- Inside an electric cylinder, this part joins a gear motor to a ball screw and passes the screw's thrust, both ways, to one bearing.
- Bearing: double-row angular contact, 15 × 28 × 10 mm. Datum: its motor-side face; distances toward the screw are positive.
- Motor shaft: 8 mm, ending at +3.5 mm. A 3 × 16 mm cross pin through it sits at −3.9 mm. The motor is fitted blind, from its own side.
- Ball screw: an 8 mm journal, 12 mm long, with a 10 mm shoulder at +18 mm and a 3 mm pin hole at +14 mm.
- Room: 22 mm across on the motor side, back to −6 mm; 25 mm across on the screw side, up to +19 mm, where the ball nut begins.
- Thrust: 3.1 kN driving, 5.5 kN when the brake holds. Torque: up to 3.5 Nm.
- Production: 12 a year.

Thrust sets the material. When the screw pulls, a circlip on the motor side of the bearing carries it, and its groove has only a 15.6 mm² shoulder: 5,500 / 15.6 = 353 N/mm². Quenched and tempered 42CrMo4 takes that; aluminium does not. When the screw pushes, a 19 mm collar bears on the inner ring.

The part is a turned sleeve 23.5 mm long. Its 15 mm journal, circlip groove and 8 mm bore are cut in one chucking, so the screw runs true to the bearing. The bore goes right through and takes the screw from one end and the motor shaft from the other.

The screw is held by a 3 mm pin pressed through the collar, where the wall is 5.5 mm. The motor end is only a fork: a slot 3.1 mm wide and 3.6 mm deep that drops over the motor's cross pin. The motor can thus be pushed in blind, and no thrust reaches its shaft.

The part in CadQuery (millimetres):

```python
"""Coupling. Pinned to the ball screw and held in the thrust bearing; the motor's cross pin drives its fork.

z runs toward the screw from the pin at the cylinder's tail; the brief's datum, the bearing's motor-side face, lies at z = 110.5.
"""

import cadquery as cq

LEAD_IN = 0.4  # chamfer on the journal's motor end
PRESS = 0.025  # seats of dowels are reamed this much under size
HOUSING_Z = 21
BRAKE_L = 18
MOTOR_L = 42
GEARBOX_L = 20
MOTOR_FACE = HOUSING_Z + 1 + BRAKE_L + MOTOR_L + GEARBOX_L
MOTOR_SHAFT_D = 8
MOTOR_PLATE_T = 10.5
THRUST_BORE = 15
THRUST_W = 10
HEAD_Z = MOTOR_FACE + MOTOR_PLATE_T
THRUST_Z = HEAD_Z - 2  # the bearing's motor-side face
COUPLING_Z, COUPLING_END, COUPLING_D = 105, 128.5, 19
CROSS_PIN = (3, 16)
SCREW_PIN_Z = 124.5
FORK_END = 108.6
CIRCLIP_GROOVE = (14.3, 1.1)  # DIN 471 15 x 1

THRUST_END = THRUST_Z + THRUST_W
JOURNAL_R, CIRCLIP_Z = THRUST_BORE / 2 - 0.01, THRUST_Z - CIRCLIP_GROOVE[1]
COUPLING_PROFILE = [
    (MOTOR_SHAFT_D / 2, COUPLING_Z), (JOURNAL_R - LEAD_IN, COUPLING_Z), (JOURNAL_R, COUPLING_Z + LEAD_IN), (JOURNAL_R, CIRCLIP_Z), (CIRCLIP_GROOVE[0] / 2, CIRCLIP_Z),
    (CIRCLIP_GROOVE[0] / 2, THRUST_Z), (JOURNAL_R, THRUST_Z), (JOURNAL_R, THRUST_END), (COUPLING_D / 2, THRUST_END), (COUPLING_D / 2, COUPLING_END), (MOTOR_SHAFT_D / 2, COUPLING_END),
]
FORK_SLOT = CROSS_PIN[0] + 0.1

coupling = cq.Workplane("XZ").polyline(COUPLING_PROFILE).close().revolve(360, (0, 0, 0), (0, 1, 0))

fork_slot = cq.Workplane("XY", origin=(0, 0, COUPLING_Z)).box(COUPLING_D, FORK_SLOT, 2 * (FORK_END - COUPLING_Z))
screw_pin_hole = (
    cq.Workplane("YZ", origin=(0, 0, SCREW_PIN_Z))
    .circle((CROSS_PIN[0] - PRESS) / 2)
    .extrude(COUPLING_D, both=True)
)

result = coupling.cut(fork_slot).cut(screw_pin_hole)
```
